- Carries drive from a gear motor's shaft into the hub of a small robot's wheel. Each car has four wheels, so 12,000 a year.
- Datum: the gearbox face, measuring outward along the shaft.
- Shaft: 5.4 mm across with two flats 3.7 mm apart, ending at 9 mm. Its end has a 1.6 mm hole.
- Hub: a round guide bore of 8.8 mm from 8.7 to 14.7 mm, then a hexagon socket from 17.2 to a floor at 24.7 mm. The socket is 7.2 mm across flats at the floor, widens by 0.6° a side toward its mouth and has 0.9 mm corner radii, and a 0.4 mm radius runs round its floor.
- A 2 mm screw comes through the hub's floor into the shaft's end and clamps the stack.
- Stall torque is 0.08 N m, in both directions.
- It must slide on by hand at the repair bench.
- A mould may have two parts only, opening straight.

All the features lie on one axis, so a two-part mould can open along it. ABS is enough: on flats 3.9 mm wide and 8 mm long, 0.08 N m makes a couple of about 31 N, or 2 MPa on each loaded half.

The piece is 23.7 mm long and starts 1 mm off the gearbox. Its bore takes 8 mm of the shaft, with 0.15 mm of play a side at the mouth, closing to 0.07 at the floor. A 45° lead-in helps it on.

Outside, a round part of up to 8.6 mm runs in the guide bore. An 8.5 mm long hexagon, 7 mm across flats at its tip, fills the socket with 0.1 mm a side. Its draft matches the socket's, and its corners are rounded by 0.8 mm.

The mould parts at the shoulder between round and hexagon. A hole of 2.3 to 2.6 mm passes the screw.

CAD program (build123d, mm):

```python
"""Coupling. z = 0 is its end at the gearbox, 1 mm off the gearbox face, and z runs outward along the shaft."""

from build123d import *

WHEEL_Y = 74
MOTOR_T = 18.8
SHAFT_D, SHAFT_FLAT, SHAFT_OUT = 5.4, 3.7, 9  # TT gear motor's shaft
BRACKET_Y = 32.5
BRACKET_T = 6
MOTOR_Y = BRACKET_Y + BRACKET_T / 2
HUB_FILLET = 0.8
CAP_SEAT = 6.5
HUB_FLOOR = CAP_SEAT - 1.5
COUPLING_D, COUPLING_AF, COUPLING_HEX, COUPLING_GRIP, COUPLING_CHAMFER = 8.6, 7, 8.5, 8, 0.4
COUPLING_L = WHEEL_Y + HUB_FLOOR - (MOTOR_Y + MOTOR_T + SHAFT_OUT - COUPLING_GRIP)
UP = (Align.CENTER, Align.CENTER, Align.MIN)


def drive_hexagon(height, play=0):
    """The coupling's end, or with play its socket: it hangs from z = 0, with draft and rounded corners."""
    with BuildPart() as hexagon:
        with BuildSketch() as section:
            RegularPolygon(COUPLING_AF / 2 + play, 6, major_radius=False)
        extrude(section.sketch, amount=-height, taper=-0.6)
        fillet(hexagon.edges().filter_by(lambda edge: edge.length > 0.9 * height), HUB_FILLET + play)
    return hexagon.part


def shaft_section(play=0):
    with BuildSketch() as section:
        Circle(SHAFT_D / 2 + play)
        Rectangle(SHAFT_FLAT + 2 * play, 2 * SHAFT_D, mode=Mode.INTERSECT)
    return section.sketch


shoulder = COUPLING_L - COUPLING_HEX
with BuildPart() as coupling:
    Cone(COUPLING_D / 2 - 0.13, COUPLING_D / 2, shoulder, align=UP)
    with Locations((0, 0, COUPLING_L)):
        add(drive_hexagon(COUPLING_HEX))
    chamfer(coupling.faces().sort_by(Axis.Z)[-1].edges(), COUPLING_CHAMFER)
    extrude(shaft_section(0.15), amount=COUPLING_GRIP, taper=0.6, mode=Mode.SUBTRACT)  # TT shaft, 5.4 with flats 3.7 apart
    extrude(shaft_section(0.5), amount=0.4, taper=45, mode=Mode.SUBTRACT)
    with Locations((0, 0, COUPLING_GRIP)):
        Cone(1.15, 1.3, COUPLING_L - COUPLING_GRIP, align=UP, mode=Mode.SUBTRACT)

result = coupling.part
```
